- Job: sits inside a guitar under the top, below the bridge, and holds the ball ends of six strings.
- Datum: tail end and middle line of the body.
- Top: 3 mm thick, its underside arched across to a 9 m radius.
- Bridge above: 152 mm long, covering 158 to 197 mm from the tail.
- Pins: six, 10.8 mm apart, 176.2 mm from the tail, tapering 3 degrees; 5.7 mm thick at a point 10.5 mm above the top's underside.
- Ball ends: brass, 4 mm diameter, 3 mm long, edges rounded to 4.72 mm across corners. They pass down through the hole and seat ahead of the pin. Strings are up to 1.35 mm thick.
- Two braces 8 mm wide run tailward from the middle line at 250 mm, each at 49 degrees to it.
- Each string pulls up with 133 N, for years, and is often replaced.
- 20,000 a year.

A small brass ball under 133 N would chew into soft wood, and each new string would deepen the mark. So the plate is maple, routed in one setting.

Toward the front its slanting edges follow the braces with 0.3 mm to spare. It runs from 155 to 207 mm from the tail, past the bridge at both edges, so the bridge's edge and the plate's edge do not crease the top along one line. It is 160 mm across at its widest.

The upper face follows the top's arch and the lower face is flat. That makes it 2.95 mm thick in the middle and about 2.6 mm at the tips.

The holes carry on the pins' taper and end 4.95 mm wide, just enough for a ball end. A 2 mm slot ahead of each lets the string stand clear of the pin, while the 3 mm long ball cannot follow it.

CAD program (CadQuery, mm):

```python
"""Bridge plate."""

from math import cos, radians, sqrt, tan
import cadquery as cq

SCALE = 645
JOINT_FRET = 14
GLUE = 0.05
BODY_L = 480
DEPTH_TAIL = 108
TOP_T, TOP_R = 3, 9000  # arched across its width only
BRACE_W = 8
BUTT_GAP = 0.3
X_Y = 250
X_ANGLE = 49
RING_W = 12
PLATE_T, PLATE_FRONT, PLATE_REAR, PLATE_HALF = 3, 207, 155, 80
BRIDGE_H = 7.5
SPREAD, COMP_BASS, COMP_TREBLE = 54, 5, 2  # string spread and added length
PIN_BACK = 13
PIN_D = 5.7
PIN_TAPER = 3
PIN_GRIP = 0.04
STRING_AT = 3.6
STRING_W = 2


def fret(n):
    """How far fret n lies from the nut."""
    return SCALE * (1 - 2 ** (-n / 12))


NUT_Y = BODY_L + fret(JOINT_FRET)
SADDLE_Y = NUT_Y - SCALE - (COMP_BASS + COMP_TREBLE) / 2
ACROSS = [i / 5 - 0.5 for i in range(6)]
PINS = [(SPREAD * a, SADDLE_Y - PIN_BACK) for a in ACROSS]
STACK = BRIDGE_H + TOP_T + PLATE_T


def top_z(x, down=0):
    """Height at x of the arch that lies so far down from the top's outer face."""
    return sqrt((TOP_R - down) ** 2 - x * x) - TOP_R


def below_top(down):
    left, middle, right = [(x, top_z(x, down)) for x in (-BODY_L / 2, 0, BODY_L / 2)]
    return (
        cq.Workplane("XZ", origin=(0, -20, 0))
        .moveTo(*left)
        .threePointArc(middle, right)
        .lineTo(BODY_L / 2, -2 * DEPTH_TAIL)
        .lineTo(-BODY_L / 2, -2 * DEPTH_TAIL)
        .close()
        .extrude(-BODY_L - 40)
    )


def pin_radius(depth):
    return PIN_D / 2 - depth * tan(radians(PIN_TAPER / 2))


def pin_holes():
    """One taper through bridge, top and plate, which a ball end passes and by which the pins line the three up for gluing; a slot ahead of it takes the string."""
    taper = cq.Solid.makeCone(pin_radius(STACK) - PIN_GRIP / 2, (PIN_D - PIN_GRIP) / 2, STACK)
    tapers = (
        cq.Workplane("XY", origin=(0, 0, BRIDGE_H - STACK))
        .pushPoints(PINS)
        .eachpoint(lambda loc: taper.moved(loc), combine=True)
    )
    slots = (
        cq.Workplane("XY", origin=(0, 0, BRIDGE_H))
        .pushPoints([(x, y + STRING_AT / 2) for x, y in PINS])
        .slot2D(STRING_AT + STRING_W, STRING_W, 90)
        .extrude(-STACK)
    )
    return tapers.union(slots)


def inside_x(y):
    """Half the free width between the X's arms at y."""
    return abs(y - X_Y) * tan(radians(X_ANGLE)) - (BRACE_W / 2 + BUTT_GAP) / cos(radians(X_ANGLE))


def plate_plan():
    corner = X_Y - (PLATE_HALF - inside_x(X_Y)) / tan(radians(X_ANGLE))
    half = [
        (PLATE_HALF - RING_W, PLATE_REAR),
        (PLATE_HALF, corner),
        (inside_x(PLATE_FRONT), PLATE_FRONT),
    ]
    return cq.Workplane("XY").polyline(half + [(-x, y) for x, y in reversed(half)]).close()


result = (
    plate_plan()
    .extrude(-(TOP_T + PLATE_T))
    .intersect(below_top(TOP_T + GLUE))
    .cut(pin_holes())
)
```
